Inside a pool cleaner a soft filter bag lies around the sealed motor box, and something must keep the cloth off the box and out of the propeller while letting filtered water through to a 68 mm outlet. From the floor at the robot's centre, the box spans y = ±48 and ends at z = 65, with rounded screw heads down to z = 62 (at y = ±43.5 along its sides and y = ±25 at its ends), five ribs on each flank can back the guard at y = ±47.5 up to z = 114, the deck's underside is at z = 172.5 with holes for 3.5 mm screws at x = ±62, y = ±62, and the end walls stand at x = ±139.8 under the deck and lean out to ±141.9 at z = 55. The bag leaves room out to y = ±54 and down to z = 55.5; right under the deck, above the bag, the heads of the handles' screws leave room to y = ±68. A clogged bag presses with up to 0.05 bar; 20,000 a year.

The end walls close both ends, so a channel of constant section is enough. It is cut flat from 2 mm PP sheet, holes included, and bent hot over a form. PP takes the bends and ignores chlorine.

The channel is 104 mm wide outside and its floor lies at z = 57, which leaves 2 mm beside the box and 3 mm under the screw heads at its ends. The lower corners have a 12 mm radius, kind to the cloth; they pass the box's lower edges, and the screw heads along them, with 1 mm to spare. Lips turn outward to y = ±67 under the deck and take four screws. At 274 mm long it stops 3 mm short of each end wall under the deck, and 5 mm short at its floor.

Square holes of 10 mm on a 14 mm pitch cover both flanks and the floor: 361 holes, or 36,100 mm², ten times the outlet's area. The water therefore still gets through when cloth covers much of it. Under suction the flanks bend in by 2.5 mm and then rest on the box's ribs.

The model, in build123d:

```python
"""Motor guard. Keeps the bag off the motor unit and the propeller."""

import math
from build123d import *

MID_CLEAR = 3.9
CHASSIS_WALL = 3.5
DECK_Z = 176
GUARD_HALF, GUARD_Y, GUARD_FOOT, GUARD_T, GUARD_R, GUARD_LIP, GUARD_LIP_R = 137, 52, 57, 2, 12, 67, 2
GUARD_SCREWS, GUARD_HOLE, GUARD_PITCH, GUARD_COLUMNS, GUARD_ROWS, GUARD_FLOOR_ROWS = (62, 62), 10, 14, 19, 7, 5
GUARD_TOP, GUARD_FIRST_ROW = DECK_Z - CHASSIS_WALL, 77
UP = (Align.CENTER, Align.CENTER, Align.MIN)
SIDES = (-1, 1)


def tan(angle):
    return math.tan(math.radians(angle))


def corners(x, y):
    return [(i * x, j * y) for i in SIDES for j in SIDES]


def bore(d, depth, draft=0):
    """A hole along Z of the current places: d across at its mouth."""
    if draft:
        Cone(d / 2, d / 2 - depth * tan(draft), depth, align=UP, mode=Mode.SUBTRACT)
    else:
        Cylinder(d / 2, depth, align=UP, mode=Mode.SUBTRACT)


t = GUARD_T
with BuildPart() as guard:
    with BuildSketch(Plane.YZ) as section:
        outer = [(GUARD_Y, GUARD_FOOT), (GUARD_Y, GUARD_TOP - t), (GUARD_LIP, GUARD_TOP - t), (GUARD_LIP, GUARD_TOP), (GUARD_Y - t, GUARD_TOP), (GUARD_Y - t, GUARD_FOOT + t)]
        Polygon(*outer, *((-y, z) for y, z in reversed(outer)), align=None)
        for (y, z), r in zip([outer[k] for k in (0, 5, 1, 4)], (GUARD_R, GUARD_R - t, GUARD_LIP_R, GUARD_LIP_R + t)):
            fillet([v for v in section.vertices() if math.hypot(abs(v.X) - y, v.Y - z) < 0.01], r)
    extrude(amount=GUARD_HALF, both=True)
    with BuildSketch(Plane.XZ), Locations((0, GUARD_FIRST_ROW + (GUARD_ROWS - 1) * GUARD_PITCH / 2)), GridLocations(GUARD_PITCH, GUARD_PITCH, GUARD_COLUMNS, GUARD_ROWS):
        Rectangle(GUARD_HOLE, GUARD_HOLE)
    extrude(amount=GUARD_Y + 1, both=True, mode=Mode.SUBTRACT)
    with BuildSketch(Plane.XY.offset(GUARD_FOOT)), GridLocations(GUARD_PITCH, GUARD_PITCH, GUARD_COLUMNS, GUARD_FLOOR_ROWS):
        Rectangle(GUARD_HOLE, GUARD_HOLE)
    extrude(amount=t, mode=Mode.SUBTRACT)
    with Locations([(x, y, GUARD_TOP - t) for x, y in corners(*GUARD_SCREWS)]):
        bore(MID_CLEAR, t)

result = guard.part
```
